Close the rear of a protection relay and shut in its two circuit cards, so that a depot can still open it to change a card. Depths run forward from the relay's rear face, heights from its centre, in mm.
- Body: 101 square outside, 97 inside, starting at depth 11.6. Each side has a window 20 wide at height 0, depths 15.6 to 18.6.
- Cards: inner faces at heights ±29.2, rear edges at depth 2.1. Screwdrivers push them toward the centre.
- Terminal blocks on the cards' outer faces, 95.6 wide: wire mouths at heights ±36 to ±41.5; crests reach ±50.8 between depths 5.7 and 11.5.
- A wire may pull the lower card rearward with 60 N at height -38.
- Space for a rating label and two terminal legends.
- Everything passes a 103 square cut-out. Air reaches 55 °C. Make 20,000 a year.

Two snap tongues hold this PC-ABS V0 moulding, so no cover screws need undoing. Each tongue is 1.4 mm thick at its root and about 13.9 mm long. Bending it 0.8 mm to free the barb strains it by 1.5 x 1.4 x 0.8 / 13.9² = 0.9%.

A pull on the lower card levers the cover about its top edge, so the barbs carry 60 x 88 / 50 = 106 N. They bear on 2 x 19 x 0.8 mm, at 3.5 N/mm².

Open channels outside the tongues let the cavity steel reach the barbs from the rear, so the mould needs no slides. Four lugs enter the body with 0.15 mm of play and centre the cover sideways.

A ledge lies 0.05 mm inside each card and takes the screwdriver's push. Its ramp picks up the card's edge as the cover goes on. Flared windows expose the wire mouths, and notches 96.2 mm wide clear the crests. Labels sit in recesses 0.4 mm deep.

CAD program (build123d, mm):

```python
"""Rear cover."""

from build123d import *

WALL, DRAFT = 2, 0.5
BODY = 101
BODY_R = 2.3
INSIDE = BODY - 2 * WALL
SEAM = 11.6
COVER_R = 5
WINDOW_W, WINDOW_H, WINDOW_Y, WINDOW_FLARE, NOTCH_W, NOTCH_Z = 95.8, 8.7, 38.45, 1.4, 96.2, 5.3
LABEL, LEGEND, LEGEND_Y, LABEL_DEEP = (93, 34), (97, 12), 26.1, 0.4
CHANNEL_W, CHANNEL_X, CHANNEL_TAPER = 21.8, 48.1, 5
PAD_W, PAD_L, PAD_Y, PAD_H = 22, 9.7, -24.5, 0.25
LUG_W, LUG_Y, LUG_L = 10, 22, 2.5
RIB, LEDGE_T, LEDGE_H, LEDGE_RAMP, PLAY = 1.2, 1.7, 4, (0.6, 2), 0.15
BARB, BARB_LAND, LATCH_PLAY = 0.8, 0.6, 0.25
REAR_SLOT_Z = (15.6, 18.6)
REAR_CATCH = REAR_SLOT_Z[0] + LATCH_PLAY
GUIDE_X = 45.4
CARD_Y = 29.2
CUT = Mode.SUBTRACT


def rects(w, h, z, at=((0, 0),), r=0):
    with BuildSketch(Plane.XY.offset(z)) as sketch:
        with Locations(*at):
            RectangleRounded(w, h, r) if r else Rectangle(w, h)
    return sketch.sketch


def profile(plane, *points):
    with BuildSketch(plane) as sketch:
        with BuildLine():
            Polyline(*points, close=True)
        make_face()
    return sketch.sketch


def tongue(points, width, taper=DRAFT):
    """A side profile (x, z) of that width at its first point, narrowing away from there."""
    root = points[0][1]
    way = 1 if max(z for _, z in points) > root else -1
    with BuildPart() as part:
        extrude(profile(Plane.XZ, *points), width / 2, both=True)
        draft(part.faces().filter_by(Axis.Y), Plane.XY.offset(root), way * taper)
    return part.part


def cover_channel(top):
    """The room outside a cover tongue, from the rear face to that depth."""
    return tongue([(CHANNEL_X, 0), (BODY, 0), (BODY, top), (CHANNEL_X + top / 100, top)], CHANNEL_W, CHANNEL_TAPER)


def cover_tub(size, floor, end_r, side_r):
    with BuildPart() as tub:
        extrude(rects(size, size, floor), SEAM - floor)
        draft(tub.faces().filter_by(Axis.Z, reverse=True), Plane.XY.offset(SEAM), -DRAFT)
        fillet(tub.edges().group_by(Axis.Z)[0].filter_by(Axis.X), end_r)
        sides = tub.faces().sort_by(Axis.X)
        fillet([e for e in sides[0].edges() + sides[-1].edges() if e.center().Z < SEAM - 1], side_r)
    return tub.part


fit, catch, tip = INSIDE / 2 - PLAY, REAR_CATCH, REAR_SLOT_Z[1] - 0.1
with BuildPart() as cover:
    add(cover_tub(BODY, 0, COVER_R, BODY_R))
    extrude(rects(BODY + 2 * PAD_H, PAD_W, SEAM, [(0, PAD_Y)]), -PAD_L, taper=DRAFT)
    add(cover_tub(INSIDE, WALL, COVER_R - WALL, 0.5), mode=CUT)
    extrude(rects(*LABEL, 0), LABEL_DEEP, mode=CUT)
    extrude(rects(*LEGEND, 0, [(0, LEGEND_Y), (0, -LEGEND_Y)]), LABEL_DEEP, mode=CUT)
    for s in (-1, 1):
        at = [(0, s * WINDOW_Y)]  # wire window and screwdriver notch
        loft([rects(WINDOW_W + 0.1, WINDOW_H + 2 * WINDOW_FLARE, 0, at), rects(WINDOW_W, WINDOW_H, WALL, at)], mode=CUT)
        extrude(rects(NOTCH_W, 4 * WALL, SEAM, [(0, s * BODY / 2)]), NOTCH_Z - SEAM, taper=DRAFT, mode=CUT)
    face, crest = CARD_Y - 0.05, WALL + LEDGE_H  # a ramped ledge picks up each board's edge
    ledge = tongue([(face, WALL), (face - 0.05, crest - LEDGE_RAMP[1]), (face - LEDGE_RAMP[0], crest),
                    (face - LEDGE_T, crest), (face - LEDGE_T - 0.05, WALL)], 2 * GUIDE_X)
    with PolarLocations(0, 2, 90):
        add(ledge)
    hook = tongue([(CHANNEL_X, 0), (CHANNEL_X + catch / 100, catch), (INSIDE / 2 + BARB, catch),
                   (INSIDE / 2 + BARB, catch + BARB_LAND), (CHANNEL_X, tip), (CHANNEL_X - 1, tip),
                   (CHANNEL_X - 1.4, 0)], CHANNEL_W, CHANNEL_TAPER)
    lug = tongue([(fit - RIB, WALL), (fit + 0.5, WALL), (fit + 0.5, SEAM), (fit, SEAM),
                  (fit - 0.1, SEAM + LUG_L), (fit - 1, SEAM + LUG_L)], LUG_W)
    channel = cover_channel(SEAM)
    with PolarLocations(0, 2):
        add(channel, mode=CUT)
        add(hook)
        with Locations((0, LUG_Y), (0, -LUG_Y)):
            add(lug)

result = cover.part
```
